- Passes the drive force from a fixed pin into a moving jaw, through a straight slot and with little friction.
- Pin: hardened dowel, 3.18 mm.
- Slot: 6 mm wide, with hardened, ground flanks, in a tongue 5.5 mm thick. The pin covers about 8 mm of it and reverses each stroke.
- The pin is held in a fork with a 5.9 mm gap.
- Force: 350 N in normal use and 700 N when one jaw blocks.
- 3,000 a year; greased once, for 5 million cycles.

A line contact only a few millimetres long carries the force, so the material comes first: 100Cr6, turned from drawn bar, hardened and ground inside and out. At 350 N the contact stress is about 900 MPa, and about 1,280 MPa at 700 N.

The outside is 5.95 mm. The 0.05 mm of play lets the roller touch one flank at a time, so that it rolls instead of scrubbing on both. The bore is 3.21 mm, 0.03 over the dowel, for a film of grease. It is 5.7 mm wide, which leaves 0.2 mm of end play in the fork. Its edges are chamfered 0.2 mm, so 5.3 mm of it bears on the flank.

The model, in CadQuery:

```python
"""Cam roller."""

import cadquery as cq

SMALL_LEAD_IN = 0.2
TONGUE = 5.5
DRIVE_PIN_D = 3.18
CAM_WIDTH = 6
ROLLER_D, ROLLER_WIDTH = CAM_WIDTH - 0.05, TONGUE + 0.2
ROLLER_BORE = DRIVE_PIN_D + 0.03  # ground to run on the bought dowel

result = (
    cq.Workplane("XY")
    .circle(ROLLER_D / 2)
    .circle(ROLLER_BORE / 2)
    .extrude(ROLLER_WIDTH / 2, both=True)
    .edges("%CIRCLE")
    .chamfer(SMALL_LEAD_IN)
)
```
